A toothed belt 10 mm wide runs on a 16-tooth motor pulley that is open at its outer end, and something must stop it from walking off there. The pulley's end face is the datum: it has a central socket 8 mm across and 4.5 mm deep, and the 5 mm motor shaft ends at the socket's floor. The belt's back runs at a radius of 8.4 mm. During fitting the belt has to pass over this part with only 4 mm of slack in the centre distance. The side push is light, but the pulley reverses often, in wood dust, and nothing may work loose. 2,000 are needed a year.

The belt needs a rim taller than its back, but low enough for it to slip over. A diameter of 18 mm stands 0.56 mm above the belt, and the disc is 1.5 mm thick.

There is no room for screws around an 8 mm socket, so the disc carries a spigot and is pressed in. The spigot is 8.045 mm across, which gives 0.045 mm of interference. It is 4.2 mm long, so the disc seats on the pulley's face before the spigot reaches the floor. A 0.3 mm chamfer starts it straight.

Disc and spigot are turned from 6061 bar in one piece, with a 5.1 mm bore, and anodised.

The part in CadQuery (millimetres):

```python
"""Small pulley flange. The disc's outer face lies on z = 0 and the spigot points toward +z; the pulley's end face, the datum, is at z = 1.5."""

import cadquery as cq

EDGE = 0.3
PRESS = 0.045
PINION_D = 18
PINION_FLANGE_T = 1.5
PINION_SOCKET = 8
PINION_SPIGOT_L = 4.2
MOTOR_SHAFT = 5


def half_section(points):
    """The (radius, z) outline of a turned piece, to revolve about z."""
    return cq.Workplane("XZ").polyline(points).close()


PINION_FLANGE_L = PINION_FLANGE_T + PINION_SPIGOT_L
PINION_FLANGE_PROFILE = [(PINION_D / 2, 0), (PINION_D / 2, PINION_FLANGE_T), ((PINION_SOCKET + PRESS) / 2, PINION_FLANGE_T),
                         ((PINION_SOCKET + PRESS) / 2, PINION_FLANGE_L - EDGE), ((PINION_SOCKET + PRESS) / 2 - EDGE, PINION_FLANGE_L)]
PINION_FLANGE_BORE = MOTOR_SHAFT + 0.1

flange = (
    half_section([(0, 0), *PINION_FLANGE_PROFILE, (0, PINION_FLANGE_L)])
    .revolve(360, (0, 0, 0), (0, 1, 0))
    .faces("<Z")
    .workplane(origin=(0, 0, 0))
    .hole(PINION_FLANGE_BORE)
)

result = flange
```
